Two moulded cranks, half a turn apart, drive the legs of a walking toy. This shaft joins them, and it is the only thing that keeps them in line. Measured from the middle plane, each crank has a hexagon socket, 2.94 mm across flats, from 9.4 to 15.8 mm. The cranks' own journals run in the case at 10.7 mm. In between, a clutch disc with a 3.12 mm hexagon bore must turn with the shaft, while a gear with a round 3.56 mm bore turns and slides on it. Both go on over one end, before the second crank. A spring between the gear and the second crank pushes the cranks apart with about 13 N, all the time.

The clutch limits the torque to 0.11 N m. A child's push can put 32 N on one crank pin, 21.7 mm from the middle, with the other crank unloaded. The cranks must never work loose. Inside, greased, 100,000 a year.

Bending decides the material. The 32 N acts 11 mm outside its journal, and the other journal, 21.4 mm away, answers with 16.4 N. At the inner end of the loaded crank, 20.1 mm from that journal, the moment is 330 N mm. A 3 mm hexagon has a section modulus of 2.8 mm³, so it sees about 118 MPa. An unfilled plastic shaft wouldn't hold that, but mild steel with 235 MPa does. The torque adds only about 22 MPa of shear.

Bright hexagon bar already has the section that the sockets and the disc need, and its corners are the bearing for the loose gear, so nothing is milled. It is sawn to 31.6 mm, the distance between the socket bottoms. Both ends are turned with a chamfer that leads them into the tight sockets, and knurled so that they bite and stay. The knurls run from 0.6 to 5.8 mm from each end. They may stand at most 0.04 mm proud, because the disc and the gear, with 0.06 and 0.05 mm to spare on each side, must pass over them. The moulded sockets creep, so it is still open whether this grip outlasts the spring's 13 N: cranks pressed onto shafts with the lowest knurls, and kept warm under that load for some weeks, must not move.

CAD program (CadQuery, mm):

```python
"""Crankshaft. Its ends are chamfered. The knurls that bite into the cranks, from 0.6 to 5.8 mm from each end, aren't drawn."""

import math

import cadquery as cq

SHAFT_AF, SHAFT_LENGTH, SHAFT_LEAD = 3, 31.6, 0.2

end, r = SHAFT_LENGTH / 2, SHAFT_AF / 2 - SHAFT_LEAD
chamfered = (
    cq.Workplane("XZ")
    .polyline([(0, -end), (r, -end), (r + 1, 1 - end), (r + 1, end - 1), (r, end), (0, end)])
    .close()
    .revolve(360, (0, 0), (0, 1))
)

shaft = (
    cq.Workplane("XY")
    .polygon(6, SHAFT_AF / math.cos(math.pi / 6))
    .extrude(SHAFT_LENGTH / 2, both=True)
    .intersect(chamfered)
)

result = shaft
```
